- Rear half of the left flipper of a penguin-shaped robot. The flipper is for looks and doesn't move, but visitors take it by the hand.
- Datum: shoulder point on the seam plane, 89 mm left of the robot's middle and 586 mm above the floor. The flipper hangs 38.5° outward from plumb.
- Front half: meets this one on the seam plane, an upright plane across the robot.
- Belly, to which the root is joined without a visible step: half ellipses behind the seam plane. Half width and depth are 114 and 97 mm at 580 above the floor, 129 and 110 at 520, 152 and 131 at 460, 183 and 156 at 400.
- Inside, a flat rib 10 mm thick, centred on the seam plane, follows the flipper's outline and supports it.
- Outermost point: at most 325 mm from the robot's middle.
- Indoors, painted white; 200 a year.

A hollow half with a smooth outside, at 200 a year, suits vacuum-formed ABS: the tool is cheap, and the plastic bonds and paints well. The walls are 3 mm.

The flipper is thickest on the seam plane and closes towards its rear edge, so the half lifts off a raised tool. It narrows to 42 mm thick at 55 mm from the shoulder, like a wrist, and widens to 62 mm at 250 mm. There it reaches 48 mm behind the seam. A round end brings the length to 304 mm from the shoulder.

A router trims the root to the belly's curve with 0.2 mm for glue, and the seam edge with 0.1 mm. Near the belly the root spreads by about 3.5 mm, which softens the corner that has to be filled and painted. The open seam side lets the rib enter, so a pull on the flipper isn't left to the root's glue line alone.

The model, in FreeCAD:

```python
"""Flipper left rear. The origin lies on the floor at the robot's middle, 15 behind the seam plane; +X is the robot's left, +Y its rear and +Z up."""

import math
import FreeCAD as App
import Part
from FreeCAD import Vector

WALL = 3
BOND, TRIM = 0.2, 0.1  # glue lines between formed faces, and at a trimmed edge
SEAM_Y = -15
BELLY = ((70, 190, 131, 156), (100, 209, 145, 175), (160, 238, 165, 201), (220, 247, 172, 209), (280, 240, 167, 203), (340, 218, 152, 184),
         (400, 183, 129, 156), (460, 152, 107, 131), (520, 129, 87, 110), (580, 114, 69, 97), (640, 105, 58, 90))
SHOULDER_X, SHOULDER_Z, FLIPPER_ANGLE, FLIPPER_END = 89, 586, 38.5, 54
FLIPPER = ((-30, 35, 14, 2), (10, 26, 23, -2), (55, 21, 32, -5), (110, 23, 41, -5), (180, 28, 46, -2), (250, 31, 48, 0))
FLARE, FLARE_REACH = 7, 5  # a flipper's root spreads on to the belly; it is formed apart and bonded there, since no sheet goes into the armpit


def curvatures(places, sizes):
    """Of a natural cubic spline, at its knots."""
    steps, bend = [b - a for a, b in zip(places, places[1:])], [0] * len(places)
    slopes = [(b - a) / h for a, b, h in zip(sizes, sizes[1:], steps)]
    for i in list(range(1, len(steps))) * 20:
        bend[i] = (6 * (slopes[i] - slopes[i - 1]) - steps[i - 1] * bend[i - 1] - steps[i] * bend[i + 1]) / (2 * (steps[i - 1] + steps[i]))
    return bend


def column_bends(rows):
    """The curvatures of each column of sizes."""
    places, *columns = zip(*rows)
    return [curvatures(places, size) for size in columns]


BELLY_BENDS, FLIPPER_BENDS = column_bends(BELLY), column_bends(FLIPPER)


def smooth(rows, bends, at):
    """The sizes at a place between the rows."""
    places, *columns = zip(*rows)
    k = max(0, min(len(rows) - 2, sum(place <= at for place in places) - 1))
    step = places[k + 1] - places[k]
    t = (at - places[k]) / step
    return [size[k] * (1 - t) + size[k + 1] * t - step ** 2 / 6 * t * (1 - t) * ((2 - t) * bend[k] + (1 + t) * bend[k + 1]) for size, bend in zip(columns, bends)]


def turns(count):
    return [k * math.tau / count for k in range(count)]


def between(first, last, count):
    return [first + (last - first) * k / count for k in range(count + 1)]


def loop(points):
    """A smooth closed line through the points."""
    curve = Part.BSplineCurve()
    curve.interpolate(Points=points, PeriodicFlag=True, Parameters=[float(k) for k in range(len(points) + 1)])
    return Part.Wire([curve.toShape()])


def outward(spot, s, t, step=1e-4):
    """The normal of the surface spot(s, t), where s runs along a form and t anticlockwise round it."""
    return (spot(s, t + step) - spot(s, t - step)).cross(spot(s + step, t) - spot(s - step, t)).normalize()


def skin(spot, stations, along, inset, count):
    """A loft through the surface's sections at the stations, inset from it."""
    sections = [[spot(s, t) - outward(spot, s, t) * inset for t in turns(count)] for s in stations]
    for end in (0, -1):
        level = sum(point.dot(along) for point in sections[end]) / count
        sections[end] = [point + along * (level - point.dot(along)) for point in sections[end]]
    return Part.makeLoft([loop(points) for points in sections], True, False, False, 8)


def belly_spot(z, t):
    """On the rear of the belly, whose middle lies at t = pi."""
    wide, front, rear = smooth(BELLY, BELLY_BENDS, z)
    return Vector(wide * math.sin(t), SEAM_Y - rear * math.cos(t), z)


def belly_form(inset):
    return skin(belly_spot, between(BELLY[0][0], BELLY[-1][0], 19), Vector(0, 0, 1), inset, 24)


def off_belly(point):
    """How far a point near the belly lies outside it."""
    wide, front, rear = smooth(BELLY, BELLY_BENDS, point.z)
    t = math.atan2(point.x / wide, -(point.y - SEAM_Y) / rear)
    return (point - belly_spot(point.z, t)).dot(outward(belly_spot, point.z, t))


FLIPPER_WAY = App.Rotation(Vector(0, 1, 0), -FLIPPER_ANGLE).multVec(Vector(0, 0, -1))
FLIPPER_STATIONS = between(FLIPPER[0][0], FLIPPER[-1][0], 20) + [FLIPPER[-1][0] + FLIPPER_END * math.sin(math.radians(a)) for a in (15, 30, 45, 58, 70, 80, 88)]


def flipper_spot(place, t):
    """On the left flipper."""
    wrist, back = FLIPPER[-1][0], Vector(0, -1, 0)
    out = App.Rotation(Vector(0, 1, 0), -90).multVec(FLIPPER_WAY)
    thick, wide, camber = smooth(FLIPPER, FLIPPER_BENDS, min(place, wrist))
    share = math.sqrt(1 - (max(place - wrist, 0) / FLIPPER_END) ** 2)
    middle = Vector(SHOULDER_X, SEAM_Y, SHOULDER_Z) + FLIPPER_WAY * place + out * camber
    spot = middle + (back * (wide * math.cos(t)) + FLIPPER_WAY.cross(back) * (thick * math.sin(t))) * share
    return spot + back * (math.cos(t) * FLARE / (1 + math.exp(off_belly(spot) / FLARE_REACH)))


def flipper_form(inset=0):
    """The solid left flipper, with its root running on into the rear of the belly."""
    return skin(flipper_spot, FLIPPER_STATIONS, FLIPPER_WAY, inset, 32)


def flipper_half():
    """Its root is trimmed to the belly."""
    behind_seam = Part.makeBox(400, 150, 600, Vector(0, SEAM_Y + TRIM, 150))
    half = flipper_form().common(behind_seam)
    half = half.cut(flipper_form(WALL))
    return half.cut(belly_form(-BOND))


result = flipper_half()
Part.show(result)
```
